This part holds the left eye of a plush toy's head and finishes the edge of the fur round it. Datum: the head's centre, u across, v up, z forward, in mm.

- Lens: clear polycarbonate, about 38 by 30, 1.2 thick, its face on a sphere of radius 55 about (20, -18.5, 7.3). A 0.3 satin iris lies under it, with an opening through which a black pupil must show.
- Skull: a seat at z = 38.5 on a 1.6 wall, with a 2.9 hole at (35, -22) for a 2.6 × 8 tapping screw from behind, and a 2.65 hole at (44, -24).
- Fur: 1 thick. Its cut edge lies 1.8 inside the lens's outline and must stay hidden and held.
- Black lashes are wanted at the upper outer side.
- Load: 90 N forward on the lens.
- Number: 300,000 a year.

Rim, pupil and lashes are all black, so I make them one moulding. The lens is polycarbonate, and the same material lets it be welded in.

The front has a stepped pocket: 1.2 deep for the lens, then 0.3 more for the satin. The floor of the pocket shows through the iris as the pupil. Behind it the wall is 1.5 thick and hollowed out.

The rim stands 1.2 outside the lens and so laps 3 mm over the fur's edge. Its back is cut 0.3 below the fur's surface, so the screw pinches the pile and the edge can't creep out.

A 5.2 post runs back to the skull's seat. The screw reaches 6.4 mm into its 2.2 pilot, and 90 N over the post's 17 mm² is about 5 MPa. The wall round the post's root works far harder: as a 1.5 shell of radius 53, pulled over a spot 5.8 across, it sees roughly 40 MPa, mostly in bending, against the 60 or so at which polycarbonate yields. That holds by only about 1.5 times, and the root is drawn as a sharp corner, so it must get a radius of 0.5 before the mould is cut. A 2.4 peg in the second hole stops the eye from turning. The lashes stand about 2.6 off the face, thick enough not to snap off as slivers.

The model, in CadQuery:

```python
"""Left eye carrier. Black, for rim, lash and pupil. Its screw draws the rim onto the fur; a pocket locates the lens, and a step in it the iris."""

import math
import cadquery as cq


def both_sides(half):
    """A whole outline from its right half, which starts and ends on the centre line."""
    return (*half, *((-u, v) for u, v in half[-2:0:-1]))


PINCH, LAP = 0.3, 3  # how deep a rim presses into the fur, and how far it reaches over the cut edge
HEAD_OUTLINE = both_sides(((0, -87), (20, -84), (40, -75), (58, -63), (71, -48), (80, -30), (84, -7), (83, 14), (75, 39), (58, 63), (37, 79), (17, 84), (0, 85)))
FACE = (HEAD_OUTLINE, 60, 2.4, (0, 0), ((0, -47, 27, 23, 12), (0, -10, 14, 30, 2), *((s * 46, -54, 24, 15, 5) for s in (1, -1)), *((s * 30, -24, 22, 17, -3) for s in (1, -1))))
EYE = ((17, -27), (24, -36), (34, -39), (46, -36), (54.5, -27.5), (55, -19), (49, -12), (41, -8.5), (31, -8.5), (23, -14), (16.5, -20))
EYE_BALL_AT, EYE_BALL_R = (20, -18.5, 7.3), 55  # the sphere of the lens's face
EYE_RIM, EYE_WALL, LENS_T, IRIS_T, LASH_T = 1.2, 1.5, 1.2, 0.3, 2.6
EYE_POST, EYE_PEG, EYE_SEAT_Z, PEG_D = (35, -22), (44, -24), 38.5, 2.4
LASH = ((33, -10), (41, -10), (48, -13), (53, -19), (55.5, -24), (61, -22), (65, -17.5), (59, -17), (64.5, -14), (64, -9), (58.5, -13), (56.5, -11.5), (56.5, -7.5), (51, -8.5), (43, -5), (33, -6.5))
LASH_BALL_AT, LASH_BALL_R = (21.5, -4.5, -13.5), 70.5  # the sphere that the face follows there
DRAFT, CONE = 0.6, 1  # degrees: in the pilot hole, on post and peg
WALL = 1.6
PILOT = 2.1


def smooth(corners, count):
    """`count` points at even steps round a polygon whose corners are rounded off."""
    ring = [cq.Vector(*p) for p in corners]
    for _ in range(4):
        ring = [a * f + b * (1 - f) for a, b in zip(ring, ring[1:] + ring[:1]) for f in (0.75, 0.25)]
    ring.append(ring[0])
    run = [0]
    for a, b in zip(ring, ring[1:]):
        run.append(run[-1] + (b - a).Length)
    points = []
    i = 0
    for k in range(count):
        s = run[-1] * k / count
        while run[i + 1] <= s:
            i += 1
        points.append(ring[i] + (ring[i + 1] - ring[i]) * ((s - run[i]) / (run[i + 1] - run[i])))
    return points


def loop(points, tangent=True):
    """A smooth closed curve through points, in four stretches."""
    n, q = len(points), len(points) // 4
    at = lambda k: points[k % n]
    way = lambda k: ((at(k + 1) - at(k - 1)) * 8 - at(k + 2) + at(k - 2)) * (1 / 12)
    return cq.Wire.assembleEdges(
        [
            cq.Edge.makeSpline(
                [at(k + i) for i in range(q + 1)],
                tangents=[way(k), way(k + q)] if tangent else None,
                parameters=list(range(q + 1)),
                scale=False,
            )
            for k in range(0, n, q)
        ]
    )


def patch(corners, grow=0.0):
    """A flowing outline, `grow` larger all round."""
    ring = smooth(corners, 4 * len(corners))
    out = lambda k: (ring[(k + 1) % len(ring)] - ring[k - 1]).cross(cq.Vector(0, 0, 1)).normalized()
    return loop([p + out(k) * grow for k, p in enumerate(ring)])


def prism(outline, z0, z1):
    """An outline in the XY plane drawn straight from z0 to z1."""
    return cq.Workplane(obj=cq.Solid.extrudeLinear(outline.translate(cq.Vector(0, 0, z0)), [], cq.Vector(0, 0, z1 - z0)))


def rod(at, d, z0, z1, draft):
    """A round post or hole from z0 to z1; d holds at z0."""
    length = z1 - z0
    top = d / 2 - length * math.tan(math.radians(draft))
    return cq.Workplane(obj=cq.Solid.makeCone(d / 2, top, length, cq.Vector(*at, z0), cq.Vector(0, 0, 1)))


def ball(at, radius):
    """A sphere whose poles and seam lie away from what is cut from its front."""
    return cq.Workplane("XZ", origin=at).sphere(radius)


def turned(v, angle):
    """A vector turned about Z, by degrees."""
    c, s = math.cos(math.radians(angle)), math.sin(math.radians(angle))
    return cq.Vector(v.x * c - v.y * s, v.x * s + v.y * c, v.z)


def contours(shape, inset=0.0):
    """A cushion's sections, from its seam to its crown, `inset` under its outer face."""
    outline, height, full, middle, swells = shape
    rim, crown, steps = smooth(outline, 48), cq.Vector(*middle), 16
    way = 360 / len(rim) * math.copysign(1, sum((a - crown).cross(b - crown).z for a, b in zip(rim, rim[1:])))
    start = sum((turned(p - crown, -way * i) for i, p in enumerate(rim)), cq.Vector()) * (1 / len(rim))

    def spot(i, angle):
        edge = rim[i] + (crown + turned(start, way * i) - rim[i]) * (angle / (math.pi / 2)) ** 5  # round at the crown
        c, s = abs(math.cos(angle)), abs(math.sin(angle))
        out, up = (t / (c**full + s**full) ** (1 / full) for t in (c, s))
        p = crown + (edge - crown) * (out * (1 - 0.03 * up))  # it leans in from the seam: the draft
        high = height + sum(h * math.exp(-((((p.x - u) / a) ** 2 + ((p.y - v) / b) ** 2) ** 1.5)) for u, v, a, b, h in swells)
        return cq.Vector(p.x, p.y, up * high)

    rings = []
    for k in range(steps):
        angle = math.radians(87) * k / (steps - 1)
        ring = [spot(i, angle) for i in range(len(rim))]
        normals = [(ring[(i + 1) % len(rim)] - ring[i - 1]).cross(spot(i, angle + 0.01) - p).normalized() for i, p in enumerate(ring)]
        normals = [(cq.Vector(n.x, n.y, n.z if k else 0) * math.copysign(1, n.z)).normalized() for n in normals]
        ring = [p - n * inset for p, n in zip(ring, normals)]
        if k == steps - 1:  # the crown is a flat ring
            centre = sum(ring, cq.Vector()) * (1 / len(ring))
            normal = sum(normals, cq.Vector()).normalized()
            ring = [p - normal * (p - centre).dot(normal) for p in ring]
        rings.append(loop(ring, tangent=k < steps - 1))
    return rings


def cushion(shape, inset=0.0):
    """The solid cushion, above its seam's plane."""
    return cq.Workplane(obj=cq.Solid.makeLoft(contours(shape, inset)))


def drawn(corners, grow=0.0, z0=35, z1=70):
    """A flowing outline drawn along Z with draft: `grow` is true half way."""
    sections = [patch(corners, grow + g).translate(cq.Vector(0, 0, z)) for z, g in ((z0, 0.22), (z1, -0.22))]
    return cq.Workplane(obj=cq.Solid.makeLoft(sections, True))


def eye_ball(depth):
    return ball(EYE_BALL_AT, EYE_BALL_R - depth)


back = LENS_T + IRIS_T + EYE_WALL

rim = drawn(EYE, EYE_RIM).intersect(eye_ball(0))
lash = drawn(LASH, 0, 38, 62).intersect(ball(LASH_BALL_AT, LASH_BALL_R + LASH_T))
carrier = rim.union(lash)

for grow, depth in ((0.05, LENS_T), (-0.7, LENS_T + IRIS_T)):
    carrier = carrier.cut(prism(patch(EYE, grow), 35, 70).cut(eye_ball(depth)))

carrier = carrier.cut(cushion(FACE, PINCH))
carrier = carrier.cut(drawn(EYE, EYE_RIM - LAP).intersect(eye_ball(back)))

for stem in (rod(EYE_POST, 5.2, EYE_SEAT_Z, 70, -CONE), rod(EYE_PEG, PEG_D, EYE_SEAT_Z - WALL, 70, -CONE)):
    carrier = carrier.union(stem.intersect(eye_ball(back - 0.5)))

carrier = carrier.cut(rod(EYE_POST, PILOT + 0.1, EYE_SEAT_Z, EYE_SEAT_Z + 16, DRAFT))

result = carrier
```
